Two of these soften the ends of a tiny air piston's stroke, one at each end, up to three times a second.

- Each sits on a 3.4 mm neck, 0.5 mm high, behind a 3.7 mm bead that is 0.2 mm high. It must hold itself there without glue and go on over the bead.
- Heights count from the deck at the neck's foot. The stroke must end with the stop face at 1.0 mm. Under overload the metal bead lands, at 0.7 mm.
- The stop faces have a 3.2 mm hole in the middle; one also has a 1.5 mm pocket, 0.4 mm deep and 2.1 mm off centre.
- The narrower of the two spaces, the one with the pocket, is a bore: 5.8 mm wide for the last 0.5 mm before the stop face, 6 mm below that. The deck in it is 5.8 mm wide, with a 0.3 mm bevel.
- Standing force 22.6 N at 8 bar; at most 41 mJ a stroke.
- Greased surroundings, dry air.
- 6,000 a year, all alike.

A flat ring does the whole job, so it can be die-cut in one stroke from 1 mm strip; the strip's thickness is the stop height. The material is polyurethane rubber of 90 Shore A, which stands grease and repeated blows.

The 3.2 mm hole stretches 6% on the 3.4 mm neck, and the bead keeps the ring from creeping off. The outside is 5.0 mm as cut and about 5.1 mm on the neck, which leaves over 0.3 mm a side in the narrower bore for the rubber to bulge: enough for an overload even when the ring is cut a little large, as the sum below shows.

The face has 11.6 mm², of which about 10.3 bear beside the pocket. Standing at 8 bar, that is 22.6 / 10.3 = 2.2 MPa. The ring stands 0.3 mm above the bead, so an overload must squeeze it by 30% before metal meets metal. The room for that sets the outside. With the bead landed, the narrower bore leaves 0.5 × 26.4 + 0.2 × 28.3 − 0.5 × 9.1 − 0.2 × 10.8 = 12.2 mm³ round neck and bead; the deck's bevel adds 1.3 mm³ and the pocket 0.6 mm³, 14.1 mm³ in all. The ring holds 11.6 mm³ of rubber, which hardly shrinks under pressure; cut 0.1 mm too wide from strip 0.05 mm too thick, it holds 13.0 mm³, which still fits. A ring of 5.2 mm outside would hold 13.2 mm³, but 14.7 mm³ with the same errors: 0.6 mm³ too much, and the bead could not land.

CAD program (CadQuery, mm):

```python
"""Buffer."""

import cadquery as cq

BUFFER_D, BUFFER_HOLE_D, BUFFER_T = 5, 3.2, 1  # the outside leaves the rubber room to bulge until the bead lands

buffer = cq.Workplane("XY").circle(BUFFER_D / 2).circle(BUFFER_HOLE_D / 2).extrude(BUFFER_T)

result = buffer
```
